A toy-size motor turning at 23,000 rpm, with 1.05 mN m at stall, drives an acetal wheel of 45 teeth, module 0.2, whose axis lies 5.5 mm away; the smallest gear of the train has to go on its shaft. The shaft is 0.8 mm thick, stands 3 mm out of the motor's face and is knurled over its last 2 mm, while a bearing boss covers the first 0.5 mm. The wheel, 9.32 mm across its tips, lies 1.3 to 2.1 mm from the motor's face, and the ratio must be 4.5. The gear runs both ways, lightly greased, and 40,000 are needed each year.

The ratio asks for 10 teeth at module 0.2. So few teeth would be undercut, so the profile is shifted outward by 0.3 module, giving 2.54 mm across the tips.

Only 0.8 mm of the length meshes, but the gear is 2 mm long to grip the whole knurl. It ends flush with the shaft and stays 0.5 mm clear of the motor's boss. The bore is 0.79 mm, so the knurl bites, and a small chamfer leads the shaft in. Between bore and tooth root about 0.37 mm of plastic remains. That is thin, but the tooth force at stall is only 1.05 N mm / 1 mm, about 1 N.

Nylon runs well against the acetal wheel, better than acetal on itself. The piece is injection moulded, with the gate on the end that faces the motor, where the open gap leaves room for its scar.

The part in FreeCAD (millimetres):

```python
"""Motor pinion. Its axis is z, which points away from the motor; the motor's face lies at z = 14.5."""

import math
import FreeCAD as App
import Part
from FreeCAD import Vector

BORE_LEAD = 0.1
SHAFT_D = 0.8
SHAFT_PRESS = 0.01
STAGES = [(0.2, (10, 0.3, 2.54), (45, -0.8, 9.32)),
          (0.25, (11, 0.35, 3.46), (36, -0.59, 9.32)),
          (0.3, (8, 0.4, 3.22), (31, -0.54, 9.78)),
          (0.35, (8, 0.5, 3.78), (25, -0.41, 9.4))]
MIDDLE_X, FIRST_CENTRES = 5.85, 5.5  # centre distances: of the train's later stages, and of this gear and its wheel
FIRST_ALLOWANCE = 0.04  # more room under the tips of the first mesh, whose pinion is fast on the motor and cannot give way
PRESSURE_ANGLE = 20
ROOT_CLEAR = 0.18
PINION_ROOT = 0.45
PINION_Z = (15.5, 17.5)


def polar(radius, angle):
    return Vector(radius * math.cos(angle), radius * math.sin(angle), 0)


def spline(points):
    curve = Part.BSplineCurve()
    curve.interpolate(points)
    return curve.toShape()


def lead_in(x, z, d, way, size=BORE_LEAD):
    """The chamfer at the mouth of a bore that starts at (x, 0, z) and runs up (1) or down (-1)."""
    return Part.makeCone(d / 2 + size, d / 2, size, Vector(x, 0, z), Vector(0, 0, way))


def involute_teeth(stage, gear, mate, root_round):
    """A spur gear's outline, with a tooth on +x; its roots clear the mate's tips."""
    module, (teeth, shift, tip_d) = STAGES[stage][0], gear
    alpha = math.radians(PRESSURE_ANGLE)
    base, tip = module * teeth / 2 * math.cos(alpha), tip_d / 2
    root = (MIDDLE_X if stage else FIRST_CENTRES - FIRST_ALLOWANCE) - mate[2] / 2 - ROOT_CLEAR * module
    thickness = math.pi / 2 + 2 * shift * math.tan(alpha)

    def half_angle(radius):
        roll = math.acos(min(base / radius, 1))
        return thickness / teeth + math.tan(alpha) - alpha - math.tan(roll) + roll

    foot = root + root_round * module
    start = max(base, foot)
    radii = [start + (tip - start) * (k / 4) ** 2 for k in range(5)]
    edges, step = [], math.tau / teeth
    for k in range(teeth):
        middle = k * step
        rising, falling = ([polar(r, middle + way * half_angle(r)) for r in radii] for way in (-1, 1))
        foot_rising, foot_falling = (polar(foot, middle + way * half_angle(foot)) for way in (-1, 1))
        if foot < base:
            edges.append(Part.LineSegment(foot_rising, rising[0]).toShape())
        edges.append(spline(rising))
        edges.append(Part.Arc(rising[-1], polar(tip, middle), falling[-1]).toShape())
        edges.append(spline(falling))
        if foot < base:
            edges.append(Part.LineSegment(falling[0], foot_falling).toShape())
        edges.append(Part.Arc(foot_falling, polar(root, middle + step / 2), polar(foot, middle + step - half_angle(foot))).toShape())
    return Part.Face(Part.Wire(edges))


def pinion_teeth(stage):
    _, pinion, wheel = STAGES[stage]
    return involute_teeth(stage, pinion, wheel, PINION_ROOT)


low, top = PINION_Z
pinion = pinion_teeth(0).translated(Vector(0, 0, low)).extrude(Vector(0, 0, top - low))
pinion = pinion.cut(Part.makeCylinder((SHAFT_D - SHAFT_PRESS) / 2, top - low, Vector(0, 0, low)))
pinion = pinion.cut(lead_in(0, low, SHAFT_D - SHAFT_PRESS, 1))

result = pinion
Part.show(result)
```
